Design the fixed core of a tiny brushless drone motor, which holds the bearings and stator and bolts to a plastic arm. Heights are from the arm's face. Two ball bearings, 4 mm outside and 1.2 mm wide, sit at 0 to 1.2 mm and 3.9 to 5.1 mm. The stator stack has a 5.04 mm bore with a flat 2.32 mm from the axis, and must rest at 2.8 mm and reach 4.9 mm; its coils hang down to 2.05 mm from a radius of 3.2 mm outward.

Three M1.4 x 0.3 screws come up through the arm on a 6.6 mm circle and enter by 1.5 mm. A nest on the arm's face, 0.6 mm deep, centres the base and sets its angle: at the face its outline is three lobes of 1.45 mm radius about the screws, joined by straight sides. The motor gives 2.4 mN m at full throttle and runs hot. The yearly number is 80,000.

Both bearing seats must share one axis, so this is a turned part. Aluminium 6061-T6 cuts quickly and draws heat from the stator.

The tube is 5 mm outside with 3.99 mm seats for a light press, which leaves a 0.5 mm wall. Between the seats the bore narrows to 3.4 mm, and those shoulders set the bearings' depth. A 5.6 mm collar under the stack gives it a ledge at 2.8 mm. A milled flat 2.3 mm from the axis turns the stator to its right angle; 0.3 mm of wall remains there, enough for a glued stack.

The flange is 1.5 mm thick, five turns of thread, and stays 0.55 mm under the coils. It's milled to three lobes that fit the arm's nest with 0.05 mm of play, leave 0.7 mm outside each thread and save the weight between. Toward the lower bearing each thread keeps 0.6 mm. Holes that stop at 1.5 mm end under the collar, which overhangs them by 0.2 mm: a tap can't finish the five turns, and a screw that is slightly long jams there before it clamps. So the holes are drilled and tapped on to 2.5 mm. That gives the tap's lead 1 mm, or three turns, and only grooves the collar's side: 0.3 mm of metal stays under the ledge. At full torque each screw resists only 2.4 / (3 x 3.3) = 0.24 N. Small chamfers lead the bearings in.

The part in OpenSCAD (millimetres):

```openscad
/* Motor base. */

$fn = 96;

eps = 0.01;

SCREW_D = 1.4;
BEARING_W = 1.2;
BEARING_SEAT_D = 3.99;  // a light press, N7
BEARING_SHOULDER_D = 3.4;
BASE_T = 1.5;
BASE_LOBE_R = 1.4;
MOTOR_PCD = 6.6;
MOTOR_SCREWS = 3;
SCREW_HOLE_H = 2.5;  // on past the flange, into the collar's side: room for the tap's lead
BASE_COLLAR_D = 5.6;
BASE_TUBE_D = 5;
BASE_H = 5.1;
LEAD_IN = 0.1;
BASE_FLAT = 2.3;  // from the axis: a flat on the tube lines the sheets up, and turns the stack to its lead
STATOR_Z = 2.8;


// Places its children at each of the motor's screws.
module at_screws() {
    for (i = [0 : MOTOR_SCREWS - 1])
        rotate(i * 360 / MOTOR_SCREWS)
            translate([MOTOR_PCD / 2, 0])
                children();
}

// The three lobes of a motor's base.
module base_plan() {
    hull()
        at_screws()
            circle(BASE_LOBE_R);
}

// Radii and heights of the base's turned form: flange, collar under the stator, and a tube with two bearing seats.
module base_profile() {
    seat = BEARING_SEAT_D / 2;
    shoulder = BEARING_SHOULDER_D / 2;
    tube = BASE_TUBE_D / 2;
    rim = MOTOR_PCD / 2 + BASE_LOBE_R + 0.05;
    polygon([
        [seat + LEAD_IN, 0],
        [rim, 0],
        [rim, BASE_T],
        [BASE_COLLAR_D / 2, BASE_T],
        [BASE_COLLAR_D / 2, STATOR_Z],
        [tube, STATOR_Z],
        [tube, BASE_H - LEAD_IN],
        [tube - LEAD_IN, BASE_H],
        [seat + LEAD_IN, BASE_H],
        [seat, BASE_H - LEAD_IN],
        [seat, BASE_H - BEARING_W],
        [shoulder, BASE_H - BEARING_W],
        [shoulder, BEARING_W],
        [seat, BEARING_W],
        [seat, LEAD_IN]
    ]);
}

module base() {
    difference() {
        intersection() {
            rotate_extrude()
                base_profile();
            translate([0, 0, -eps])
                linear_extrude(BASE_H + 2 * eps)
                    base_plan();
        }
        translate([BASE_FLAT, -BASE_TUBE_D / 2, STATOR_Z])
            cube([1, BASE_TUBE_D, BASE_H]);
        at_screws()
            translate([0, 0, -eps])
                cylinder(h = SCREW_HOLE_H + eps, d = SCREW_D);
    }
}

base();
```
